Everything on a small robot's lower deck plugs in here: four sensors (four wires each), two lamps (two each) and two motors (two each). One twelve-way plug links it to the deck above.

- Datum: the robot's centre, y to the rear. M3 supports at (4.5, −12.5), (−4.5, 12.5) and (±17.5, 44.5), all at one height.
- Tyres turn on both sides, with inner faces at x = ±25.5.
- The deck above lies 20 higher than the supports.
- The twelve-way plug is pulled from behind, with the upper deck in place; the robot's rim is at 65.
- The other plugs go in from above, before the upper deck is on. Their kinds must be hard to mix up.
- It also carries the sensors' driver chip and resistors, and for each motor a fuse and a 2 W resistor at up to 1 A.
- Yearly need: one.

The tyres set the width: 44 mm leaves 3.5 mm to each. The length of 66 mm runs from 4.5 mm ahead of the front support to 4.5 mm behind the rear pair. I have it etched and drilled in 1.6 mm FR4, with four 3.2 mm screw holes.

The twelve-way socket lies flat at the rear edge and opens backward, so a hand reaches its plug from behind. The other eight are top-entry sockets. Sensors have four ways and lamps two. The motors get three with the middle one empty, because a two-way socket would also take a lamp's plug.

Each motor's resistor and fuse sit along a long side of their own, which keeps them clear of the receivers' resistors in the middle. The 2 W resistors have thick legs and get 1.2 mm holes; all other leads get 0.8 mm.

The driver chip sits across the middle, with the emitter resistors ahead of it and the receivers' load resistors behind. There are no spare holes, which leaves the space to the tracks.

CAD program (build123d, mm):

```python
"""Sensor board. Its origin is the middle of its underside, 16 behind the robot's centre."""

from build123d import *

GEARBOX_X = 9.5  # inner face
BOLT_Y = -12.5
BOARD_BOLT_X = -5
PITCH = 2.54
BOARD_T = 1.6
BOARD_HOLE = 3.2
GRID_HOLE = 1.0
LEAD_HOLE = 0.8
BALLAST_HOLE = 1.2
SENSOR_SIZE, SENSOR_GRID, SENSOR_Y = (44, 66), (17, 25), 16  # it stands over the motors, between the wheels
SPACER_AT = (17.5, 44.5)
PH_PITCH = 2
PH_PINS = 6.25
SPACERS = [(s * SPACER_AT[0], SPACER_AT[1]) for s in (1, -1)]
SENSOR_BOLTS = [(s * (GEARBOX_X + BOARD_BOLT_X), s * BOLT_Y) for s in (1, -1)] + SPACERS
SENSOR_SCREWS = [(x, y - SENSOR_Y) for x, y in SENSOR_BOLTS]


def on_grid(grid, column, row):
    return (column - (grid[0] - 1) / 2) * PITCH, (row - (grid[1] - 1) / 2) * PITCH


def sensor_pads(*cells):
    return [on_grid(SENSOR_GRID, *cell) for cell in cells]


def in_row(count, pitch):
    return [(k - (count - 1) / 2) * pitch for k in range(count)]


HARNESS_WAYS = 12  # the ribbon and the four motor wires, in one plug at the sensor board's rear edge
TOP_SOCKETS = {  # kind, ways, x, y and turn of the sockets that are plugged from above
    "J2": ("Sensor", 4, 16, -4, 0), "J3": ("Sensor", 4, -16, -4, 0), "J4": ("Sensor", 4, 7, 4, 0), "J5": ("Sensor", 4, -7, 4, 0),  # front left, front right, left, right
    "J6": ("Skid", 2, -3.5, -12.5, 0), "J7": ("Skid", 2, -16.5, 35, 90),  # front, rear
    "J8": ("Motor", 3, -15, -12.5, 0), "J9": ("Motor", 3, 16.5, 35, 90),  # left, right; the middle way is empty, so that no skid's plug fits
}
SENSOR_PARTS = {
    "J1": (LEAD_HOLE, [(-k, SENSOR_SIZE[1] / 2 - PH_PINS) for k in in_row(HARNESS_WAYS, PH_PITCH)]),
    **{ref: (LEAD_HOLE, [(x, y - SENSOR_Y + k) if turn else (x + k, y - SENSOR_Y) for k in in_row(ways, PH_PITCH)]) for ref, (_, ways, x, y, turn) in TOP_SOCKETS.items()},
    "U1": (LEAD_HOLE, sensor_pads(*[(i, 16) for i in range(11, 3, -1)], *[(i, 13) for i in range(4, 12)])),
    **{f"R{k + 1}": (LEAD_HOLE, sensor_pads((8 + 4 * s, j), (8 + s, j))) for k, (j, s) in enumerate([(3, 1), (3, -1), (5, 1), (5, -1)])},  # emitters
    **{f"R{k + 5}": (LEAD_HOLE, sensor_pads((i, 21), (i, 18))) for k, i in enumerate((6, 8, 10, 12))},
    "R9": (LEAD_HOLE, sensor_pads((9, 10), (12, 10))),  # skids
    "R10": (LEAD_HOLE, sensor_pads((4, 21), (4, 18))),
    **{f"R{k + 11}": (BALLAST_HOLE, sensor_pads((i, 13), (i, 7))) for k, i in enumerate((1, 15))},  # the motors' series resistors
    **{f"F{k + 1}": (LEAD_HOLE, sensor_pads((i, 16), (j, 16))) for k, (i, j) in enumerate([(2, 0), (16, 14)])},  # and their resettable fuses
    "C1": (LEAD_HOLE, sensor_pads((14, 1), (15, 1))),
}
size = SENSOR_SIZE
parts = SENSOR_PARTS
spare = []
screws = SENSOR_SCREWS

holes = [(BOARD_HOLE, p) for p in screws] + [(GRID_HOLE, p) for p in spare] + [(drill, p) for drill, pads in parts.values() for p in pads]
with BuildSketch() as outline:
    RectangleRounded(*size, 1)
drilled = Face(outline.wire(), [Wire.make_circle(drill / 2, Plane((x, y, 0))) for drill, (x, y) in holes])
with BuildPart() as board:
    extrude(drilled, amount=BOARD_T, clean=False)

result = board.part
```
